Seal the lid of an outdoor-type control cabinet, through which a robot arm's round foot stands. Datum: the foot's axis, x across, y rearward.

- Flanges, level with each other: sides x ±284 to ±308; front y −504 to −486, with the lid's edge at −501; rear y 194 to 215.
- At the same level, a plate 360 × 200 mm, centred on the foot, has two prongs at x ±76 to ±99 reaching the rear flange.
- The foot is 176 mm across.
- The lid has a separate strip behind the foot, with seams at x ±88.
- The lid sits 2 mm above the flanges.
- M5 screws: x ±90, ±270 at y −494; x ±295 at y −460, −250, −40, 170; x ±110 at y 88, 203; x ±70 at y −88, 88, 203.
- Drips from above; lid removed for service; 60 a year.

Drips can enter at the rim, round the foot and along the strip's two seams, so one piece covers all three and leaves no joints between separate gaskets.

It is self-adhesive sponge, 3 mm thick, squeezed to the 2 mm gap. The adhesive keeps it on the flanges when the lid comes off. The outer frame follows the flanges, 1 mm inside their edge at sides and rear, and ends flush with the lid at the front. Round the foot lies a patch 244 × 200 mm, with a 175 mm hole that hugs the 176 mm foot. Two strips, 23 mm wide, run back along the prongs under the seams.

Twenty-two holes of 5.5 mm pass the M5 screws. Laser cutting makes this outline without a cutting die, which 60 a year wouldn't repay.

CAD program (build123d, mm):

```python
"""Top gasket. Lies on the walls' flanges, and on the arm plate round the foot, which it hugs, and under the filler's seams.
The origin is 130 mm ahead of the foot's axis, level with the flanges' top."""

import math
from build123d import *

DECK_Z = 292
ARM_PLATE_L = 200
CAB_W, CAB_FRONT, CAB_REAR, TOP_Z, LEAN = 616, -447, 345, 630, 12
WALL_T, TOP_T = 1.5, 2
GASKET_T, GASKET_FIT = 3, 2  # sponge gaskets, free and squeezed
WALL_Z = TOP_Z - TOP_T - GASKET_FIT
TOP_FLANGE = 24
LIP = 18
TOP_SCREW_X = 295
TOP_SCREW_YS = (-330, -120, 90, 300)
TOP_FRONT = -371
FRONT_SCREW_XS, FRONT_SCREW_Y = (-270, -90, 90, 270), TOP_FRONT + 7
ARM_Y = 130
FOOT_D = 176
FILLER_X, NOTCH_X, FILLER_YS = 70, 110, (ARM_Y + 88, CAB_REAR - 12)  # screws of the strip behind the foot, and of the top beside it
PRONG_XS = (76, 99)  # the arm plate's prongs, which carry the gasket under that strip's two seams
CLEAR = {3: 3.4, 4: 4.5, 5: 5.5, 6: 6.6, 8: 9, 10: 11}
CUT = Mode.SUBTRACT


def pairs(xs, ys):
    return [(side * x, y) for side in (1, -1) for x in xs for y in ys]


def outline(points):
    """A face in XY through (x, y) or (x, y, corner): a positive corner is a radius, a negative one a chamfer."""
    spots, ends, edges = [Vector(p[0], p[1]) for p in points], [], []
    for k, p in enumerate(spots):
        corner = points[k][2] if len(points[k]) > 2 else 0
        u, v = (spots[k - 1] - p).normalized(), (spots[(k + 1) % len(spots)] - p).normalized()
        half = math.radians(u.get_angle(v)) / 2
        back = corner / math.tan(half) if corner > 0 else -corner
        ends.append((p + u * back, p + v * back, corner > 0 and p + (u + v).normalized() * (corner / math.sin(half) - corner)))
    for (a, b, crown), following in zip(ends, ends[1:] + ends[:1]):
        if (a - b).length > 1e-6:
            edges.append(Edge.make_three_point_arc(a, crown, b) if crown else Edge.make_line(a, b))
        if (b - following[0]).length > 1e-6:
            edges.append(Edge.make_line(b, following[0]))
    return Face(Wire(edges))


def prism(points, start, end, plane=Plane.XY, mode=Mode.ADD):
    extrude(plane.offset(start) * outline(points), end - start, dir=plane.z_dir, mode=mode)


def block(x0, x1, y0, y1, z0, z1, mode=Mode.ADD, corner=0):
    prism([(x0, y0, corner), (x1, y0, corner), (x1, y1, corner), (x0, y1, corner)], z0, z1, mode=mode)


def rod(d, start, end, at=(0, 0), plane=Plane.XY, mode=Mode.ADD):
    with Locations(plane.location * Pos(*at, (start + end) / 2)):
        Cylinder(d / 2, abs(end - start), mode=mode)


FILLER_SCREWS = pairs([FILLER_X], FILLER_YS)
TOP_SCREWS = [(x, FRONT_SCREW_Y) for x in FRONT_SCREW_XS] + pairs([TOP_SCREW_X], TOP_SCREW_YS) + pairs([NOTCH_X], FILLER_YS) + pairs([FILLER_X], [2 * ARM_Y - FILLER_YS[0]])
REAR_LIP = CAB_REAR - 2 * WALL_T - LIP
SIN, COS, TAN = (f(math.radians(LEAN)) for f in (math.sin, math.cos, math.tan))


def setback(angle):
    return 2 * WALL_T * math.tan(math.radians(angle) / 2)


def front_lip(z, angle):
    """Where the front's flange at the height z ends."""
    return CAB_FRONT + (z - DECK_Z) * TAN + setback(angle) + LIP


TOP_LIP = front_lip(WALL_Z, 90 - LEAN)


def gasket_frame(outside, inside):
    """outside, inside: from and to in x, from and to in y."""
    block(*outside, 0, GASKET_T, corner=6)
    block(*inside, 0, GASKET_T, CUT, corner=4)


out, inner, patch = CAB_W / 2 - 1, CAB_W / 2 - TOP_FLANGE, NOTCH_X + 12
with BuildPart() as p:
    gasket_frame((-out, out, TOP_FRONT, CAB_REAR - 1), (-inner, inner, TOP_LIP, REAR_LIP))
    block(-patch, patch, ARM_Y - ARM_PLATE_L / 2, ARM_Y + ARM_PLATE_L / 2, 0, GASKET_T, corner=10)
    for side in (1, -1):
        block(*sorted(side * x for x in PRONG_XS), ARM_Y, REAR_LIP, 0, GASKET_T)
    rod(FOOT_D - 1, 0, GASKET_T, (0, ARM_Y), mode=CUT)
    with Locations(*TOP_SCREWS, *FILLER_SCREWS):
        Hole(CLEAR[5] / 2)

result = p.part
```
